Three upright joints of a walking robot, the waist and both hips, have a servo horn on one side and no room for a second bearing. Something must take the tilting moment off the servo's spline: 0.30 N·m when the robot stands on one leg.

Heights are from the servo's lid, which is 19.6 mm wide. The horn is 17 mm across and lies between 2.3 and 5 mm. The turning link's face is at 3 mm, give or take 0.45 mm. Steel shims, 17 × 24 mm and nominally 0.5 mm in all, turn with the link and are chosen at assembly. The fixed housing has a round recess, 25.4 mm across, about the axis, from 0.4 mm below the lid to 1 mm above it. At the hips the link's face is the floor of a recess of the same width, whose rim comes down to 1.5 mm.

End play should be 0.03 to 0.08 mm. The joints swing ±45° at most, greased, indoors. Three a year.

The moment becomes a push at the lid's edge and a pull on the horn's screw: 0.30 / 0.0098 = 31 N. A flat ring round the horn can carry that in the 3 mm available.

I turn it from acetal, which runs well on the steel shim with grease and is gentle to the moulded lid. The thickness is what gap, shims and play leave, with the shims at 0.55 mm, the middle of their range: 3 − 0.55 − 0.05 = 2.40 mm. The shims take up the scatter, so no ring has to be fitted by hand: stacks of 0.1 to 1.0 mm, in steps of 0.05 mm, give the right play from 2.55 to 3.45 mm. A ring sized for the nominal 0.5 mm of shims would be 2.45 mm thick. With the link's face at 2.55 mm that leaves 0.10 mm, and the thinnest shim, 0.1 mm, fills it with no play.

The bore is 17.2 mm, to pass the horn. The outside is 25 mm, which the housing's recess centres with 0.2 mm all round and which supports the shim out to its rim. Both edges on the shim's side are broken by 0.3 mm.

CAD program (FreeCAD, mm):

```python
"""Yaw ring. Runs greased on its shim. A tilting moment presses on its rim and pulls on the horn's centre screw, and doesn't bend the spline"""

import FreeCAD as App
import Part
from FreeCAD import Vector

HORN_D = 17
FIT = 0.2
RING_BORE = HORN_D + FIT
RING_EDGE = 0.3
YAW_RING_D = 25
SHIM_T = 0.55  # the middle of the stacks, 0.1 to 1.0
RING_PLAY = 0.05
PELVIS_TOP = 193
FRAME_Z = 196
YAW_GAP = FRAME_Z - PELVIS_TOP  # between a fixed and a turning link
YAW_RING_T = YAW_GAP - SHIM_T - RING_PLAY

d = YAW_RING_D
thickness = YAW_RING_T

ring = Part.makeCylinder(d / 2, thickness).cut(Part.makeCylinder(RING_BORE / 2, thickness))
top_edges = [e for e in ring.Edges if e.CenterOfMass.z > thickness - 0.01]
ring = ring.makeChamfer(RING_EDGE, top_edges)

result = ring
Part.show(result)
```
